At the tail of a quadcopter one part holds the battery plug and all the antennas. In mm from the frame's centre, y toward the tail, z from the ground:

- It slides down over two 5 mm posts at (±11, 87), onto a foot whose top is at z = 21.2. A top plate at z = 39 covers it as far as y = 92.5.
- An XT60 plug, 15.7 x 8.1 x 16, stands upright at (0, 101) on a 1.6 mm board that lies on the foot. It is pulled with 40 N. Two thick leads go forward from the board.
- A 20 mm square satellite receiver needs a view of the sky.
- Two video antennas, stems 4.5 or 5 mm, should spread in a V and lean back.
- A small antenna post turns by hand on an M3 screw along x at y = 122.5, z = 7.7, rubbing on a face at x = -13. It swings from 4° ahead of upright to 58° back.

It takes crashes. Soft plastics are moulded here, not printed. 1,500 a year.

Everything here has to be gripped and survive a crash, so one polyurethane moulding does it all.

The plug and its board enter from below, and the board's pocket ends flush with the foot. A pull on the plug presses the board against the pocket's roof; the block's front part lies under the top plate, which stops it from lifting. A doorway lets the leads out to the front.

Behind the plug a tray slopes at 33°. Its pocket is 19.7 mm wide and squeezes the 20 mm receiver, and two lips catch over the receiver's board. The antenna sockets lean 16° back and 26° out. Each is 4.8 mm across for the first 7 mm and 4.3 mm below, so it grips either stem.

Under the tray a barrel carries the pivot screw and ends in the rubbing face. Two lugs stop the post at the ends of its swing. The front one is why the sockets lean no further back than 16°. At 24° the post would meet the stem of a 5 mm video antenna 1.7° ahead of upright, about 14 mm up from the socket, and at 4° the two would overlap by 1.1 mm. At 16° there is 0.5 mm between them. The slits at the sockets' lower ends reach back to y = 109.2, where the bores come down, and let the antennas' leads out to the front.

The mould parts on the middle plane, with slides from below and above. The slanted sockets are drilled afterwards, since they fit neither direction.

CAD program (CadQuery, mm):

```python
"""Tail holder."""

import math
import cadquery as cq

SOLE = 5
ARM_T = 6
MIDDLE_T = 3
BAY_H = 25
TOP_T = 2
Z_ARM = SOLE
Z_MIDDLE = Z_ARM + ARM_T
Z_DECK = Z_MIDDLE + MIDDLE_T
Z_TOP = Z_DECK + BAY_H
Z_PAD = Z_TOP + TOP_T
M3_CLEAR = 3.2
DRAFT, CORE_DRAFT = 1, 0.6  # the polyurethane pieces are moulded, not printed
TAIL_POST = (11, 87)
BOARD_T = 1.6
TAIL_FRONT, TAIL_X, TRAY_X, TAIL_SEAM = 83, 14.5, 12.5, 21.2
TAIL_BLOCK = [(TAIL_FRONT, TAIL_SEAM), (99, TAIL_SEAM), (106.7, 17.8), (106.7, 36), (93, Z_TOP), (TAIL_FRONT, Z_TOP)]
TAIL_COLLAR = [(93, 33), (106.5, 33), (106.5, 39.6), (93, 39.6)]
COLLAR_X, COLLAR_BEVEL = 10.5, 1.5
TRAY_TIP, TRAY_HEEL, TRAY_SLOPE, TRAY_L = (140, 10.7), (136.7, 4.7), 33, 44
TRAY_POCKET = (13.5, 19.7, 23, 5)  # middle from the tip, width, length, depth: squeezes a 20 mm receiver
TRAY_LIP, TRAY_LIP_L = [(10.6, -1.7), (9.1, -1.3), (9.1, -0.8), (10.6, 0.4)], 14  # x, height over the tray: catches the receiver's board
TRAY_WELL = (114.5, 9, 6.5)  # y, width, length: the receiver's lead goes down here, and along a groove into the foot
SOCKET_TOP, SOCKET_LEAN, SOCKET_SPLAY, SOCKET_R, SOCKET_L = (13, 111, 30), 16, 26, 4.7, 16  # this lean keeps a 5 mm stem 0.5 clear of the antenna mount at its front stop
SOCKET_BORE = 4.8  # squeezes a 5 mm stem
SOCKET_DEPTH, SOCKET_WAY = 7, 4.3  # below that depth the bore squeezes a 4.5 mm stem, and passes the antenna's plug
SOCKET_SLIT = [(8.1, 101.6), (10.2, 107.2), (7.5, 109.2), (4.9, 104.2)]  # opens the bore's lower end to the front, for the antenna's lead
XT60_Y = 101
XT60_SIZE = (15.7, 8.1, 16)
XT60_PLAY = 0.1
XT60_Z = TAIL_SEAM + BOARD_T
PLUG_BOARD = [(7, TAIL_FRONT, 1), (7, 92.5, 1), (10, 92.5, 1), (10, 101, 1), (6, 105, 1)]  # lies between foot and holder, and carries the plug
PLUG_BOARD_PLAY = 0.2
TAIL_POCKET = (89.5, 13, 8.5)  # y, width, length: room over the board's pads for the two leads
LEAD_DOOR = 29.5  # top of the leads' way out to the front
HOLDER_CORE = ((11.1, 97), 2.4, 10, 33.5)
STANDOFF_D = 5
PIVOT, PIVOT_R, PIVOT_X = (122.5, 7.7), 3.7, (8.2, -13)
PIVOT_WEB = [(116, 15), (128.5, 9.5)]
ANTENNA_LEAN = 20
ANTENNA_L = 33
ANTENNA_HUB = 4.8
ANTENNA_TIP = 3.2
ANTENNA_RANGE = (-38, 24)  # counted from ANTENNA_LEAN: 58 back to 4 ahead of upright
STOP_X, STOP_SPAN = -17.5, (9.5, 14.5)  # outer face of the two stop lugs, and where they meet the mount, from its pivot
STOP_BACKS = [[(139, 10.4), (136.3, 5.6)], [(108, 24), (108, 18.5)]]  # their far corners (y, z)

XY, YZ = cq.Plane.named("XY"), cq.Plane.named("YZ")


def both_sides(half):
    """A whole outline from its +x half."""
    return [*half, *[(-p[0], *p[1:]) for p in reversed(half) if p[0]]]


def pairs(*places):
    return [(side * x, y) for x, y in places for side in (1, -1)]


def anticlockwise(corners):
    area = sum(a[0] * b[1] - b[0] * a[1] for a, b in zip(corners, [*corners[1:], corners[0]]))
    return list(corners if area > 0 else corners[::-1])


def grown(corners, by):
    """The outline with each side moved outward by so much."""
    corners, out = anticlockwise(corners), []
    for before, at, after in zip([corners[-1], *corners], corners, [*corners[1:], corners[0]]):
        a, b = ((cq.Vector(*q[:2]) - cq.Vector(*p[:2])).normalized() for p, q in ((before, at), (at, after)))
        shift = (a + b).cross(cq.Vector(0, 0, 1)) * (by / (1 + a.dot(b)))
        out.append((at[0] + shift.x, at[1] + shift.y, *[r + math.copysign(1, a.cross(b).z) * by for r in at[2:]]))
    return out


def profile(corners, plane, height=0):
    """A wire at that height over the plane, through corners (u, v) or (u, v, radius), with one radius for all."""
    corners = anticlockwise(corners)
    wire = cq.Wire.makePolygon([cq.Vector(*c[:2]) for c in corners], close=True)
    if len(corners[0]) > 2:
        wire = wire.fillet2D(corners[0][2], wire.Vertices())
    return wire.moved(cq.Location(plane) * cq.Location((0, 0, height)))


def drafted(corners, plane, start, length, angle=DRAFT):
    """The two sections of a prism that narrows by angle on its way from start, a height over the plane."""
    narrowed = grown(corners, -abs(length) * math.tan(math.radians(angle)))
    return [profile(corners, plane, start), profile(narrowed, plane, start + length)]


def loft(sections):
    return cq.Solid.makeLoft(sections, ruled=True)


def drafted_pin(start, way, radius, length, angle):
    """A round pin that narrows by angle on its way from start."""
    end_radius = radius - length * math.tan(math.radians(angle))
    return cq.Solid.makeCone(radius, end_radius, length, cq.Vector(*start), cq.Vector(*way))


def turned(p, angle):
    c, s = math.cos(math.radians(angle)), math.sin(math.radians(angle))
    return cq.Vector(c * p.x - s * p.y, s * p.x + c * p.y)


def tangent(start, centre, radius, way):
    """Where a line from start touches the circle."""
    out = cq.Vector(*start) - cq.Vector(*centre)
    touch = cq.Vector(*centre) + turned(out.normalized(), way * math.degrees(math.acos(radius / out.Length))) * radius
    return touch.x, touch.y


def oblong(at, width, length, radius=None):
    corner = (radius,) if radius else ()
    return [(at[0] + i * width / 2, at[1] + k * length / 2, *corner) for i, k in ((-1, -1), (1, -1), (1, 1), (-1, 1))]


slope = math.radians(TRAY_SLOPE)
TRAY = cq.Plane(origin=(0, *TRAY_TIP), xDir=(1, 0, 0), normal=(0, math.sin(slope), math.cos(slope)))


def socket(side):
    """The mouth of a video antenna's socket: the two lean back and spread to a V."""
    x, y, z = SOCKET_TOP
    lean = cq.Location((0, 0, 0), (1, 0, 0), -SOCKET_LEAN)
    splay = cq.Location((0, 0, 0), (0, 1, 0), side * SOCKET_SPLAY)
    return cq.Location((side * x, y, z)) * lean * splay


def xt60_outline(by=0):
    w, l = XT60_SIZE[0] / 2, XT60_SIZE[1] / 2
    return grown([(w, l), (2.4 - w, l), (-w, l - 2.4), (-w, 2.4 - l), (2.4 - w, -l), (w, -l)], by)


def tail_pockets(start):
    """The rooms of the plug, its board and the leads, the cores and the standoffs' bores, all open below from z = start."""
    (core_x, core_y), core_w, core_l, core_top = HOLDER_CORE
    well_y, well_w, well_l = TRAY_WELL
    rooms = [([(x, XT60_Y + y) for x, y in xt60_outline(XT60_PLAY)], Z_PAD - 1, CORE_DRAFT),
             (grown(both_sides([c[:2] for c in PLUG_BOARD]), PLUG_BOARD_PLAY), XT60_Z, CORE_DRAFT),
             (oblong((0, TAIL_POCKET[0]), *TAIL_POCKET[1:], 1.5), Z_TOP - 2.5, DRAFT),
             (oblong((0, TAIL_FRONT + 2), TAIL_POCKET[1] + 0.6, 6), LEAD_DOOR, DRAFT),
             (oblong((0, well_y), well_w, well_l, 1.5), TAIL_COLLAR[0][1], DRAFT),
             (oblong((0, (XT60_Y + well_y) / 2), well_w - 0.5, well_y - XT60_Y), XT60_Z + 1, DRAFT),
             *[([(side * x, y) for x, y in SOCKET_SLIT], XT60_Z + 0.5, DRAFT) for side in (1, -1)],
             *[(oblong(at, core_w, core_l, 1), core_top, CORE_DRAFT) for at in pairs((core_x, core_y))]]
    pockets = cq.Workplane("XY")
    for edge, top, draft in rooms:
        pockets = pockets.union(loft(drafted(edge, XY, top, start - top, -draft)))
    top = Z_TOP + 0.5
    for x, y in pairs(TAIL_POST):
        pockets = pockets.union(drafted_pin((x, y, top), (0, 0, -1), STANDOFF_D / 2, top - start, -CORE_DRAFT))
    return pockets


def tray_pocket(above):
    """The receiver's pocket with its two lips, from so far above the tray; its front wall stands upright."""
    middle, width, length, depth = TRAY_POCKET
    lean, spread = ((depth + above) * math.tan(math.radians(angle)) for angle in (TRAY_SLOPE, DRAFT))
    across = cq.Plane(origin=TRAY.toWorldCoords((0, -middle, 0)), xDir=TRAY.xDir, normal=TRAY.yDir * -1)
    pocket = cq.Workplane(obj=loft([
        profile(oblong((0, -middle), width, length, 1), TRAY, -depth),
        profile(grown(oblong((0, -middle - lean / 2), width, length + lean, 1), spread), TRAY, above),
    ]))
    for side in (1, -1):
        lip = cq.Workplane(across).polyline([(side * x, h) for x, h in TRAY_LIP]).close().extrude(TRAY_LIP_L / 2, both=True)
        pocket = pocket.cut(lip)
    return pocket


def stop_face(end, way):
    """Two places (y, z) on the antenna mount's rear (way 1) or front flank at that end of its range."""
    tip = cq.Vector(way * ANTENNA_TIP, ANTENNA_L)
    foot = cq.Vector(*tangent((tip.x, tip.y), (0, 0), ANTENNA_HUB, -way))
    places = [foot + (tip - foot).normalized() * reach for reach in STOP_SPAN]
    return [(cq.Vector(*PIVOT) + turned(p, end - ANTENNA_LEAN)).toTuple()[:2] for p in places]


cored = True

crown = (TRAY_TIP[0] - TRAY_L * math.cos(slope), TRAY_TIP[1] + TRAY_L * math.sin(slope))
tray = [(104, 19.2), TRAY_HEEL, TRAY_TIP, crown]
fore, aft = PIVOT_WEB
web = [fore, tangent(fore, PIVOT, PIVOT_R - 0.3, 1), tangent(aft, PIVOT, PIVOT_R - 0.3, -1), aft]

barrel_blank = cq.Workplane("XY").circle(SOCKET_R).extrude(-SOCKET_L).val()
holder = cq.Workplane("XY")
for side in (1, -1):
    holder = holder.union(barrel_blank.moved(socket(side)))
holder = holder.intersect(
    cq.Workplane("YZ").polyline([(106, 18.7), (120, 12.5), (120, Z_TOP), (106, Z_TOP)]).close().extrude(20, both=True)
)

for way, barrel in zip((1, -1), PIVOT_X):
    holder = (
        holder
        .union(loft(drafted(TAIL_BLOCK, YZ, 0, way * TAIL_X, CORE_DRAFT)))
        .union(loft([*drafted(TAIL_COLLAR, YZ, 0, way * (COLLAR_X - COLLAR_BEVEL), CORE_DRAFT),
                     profile(grown(TAIL_COLLAR, -COLLAR_BEVEL), YZ, way * COLLAR_X)]))
        .union(loft(drafted(tray, YZ, 0, way * TRAY_X, CORE_DRAFT)))
        .union(drafted_pin((0, *PIVOT), (way, 0, 0), PIVOT_R, abs(barrel), CORE_DRAFT))
        .union(loft(drafted(web, YZ, 0, way * (min(abs(barrel), TRAY_X) - 0.2), CORE_DRAFT)))
    )
for end, way, back in zip(ANTENNA_RANGE, (1, -1), STOP_BACKS):  # the antenna mount swings between two lugs
    holder = holder.union(loft(drafted([*stop_face(end, way), *back], YZ, 1 - TRAY_X, STOP_X + TRAY_X - 1, CORE_DRAFT)))
for way in (1, -1):
    holder = holder.cut(drafted_pin((0, *PIVOT), (way, 0, 0), M3_CLEAR / 2 - 0.05, TAIL_X, -CORE_DRAFT))

if cored:
    holder = holder.cut(tail_pockets(0)).cut(tray_pocket(2))
    bore_r, way_r = SOCKET_BORE / 2, SOCKET_WAY / 2
    step = (bore_r - way_r) / math.tan(math.radians(118 / 2))
    bore = (
        cq.Workplane("XZ")
        .polyline([(0, 3), (bore_r, 3), (bore_r, -SOCKET_DEPTH), (way_r, -SOCKET_DEPTH - step),
                   (way_r, -SOCKET_L - 1), (0, -SOCKET_L - 1)])
        .close()
        .revolve(360, (0, 0, 0), (0, 1, 0))
        .val()
    )
    for side in (1, -1):
        holder = holder.cut(bore.moved(socket(side)))

result = holder
```
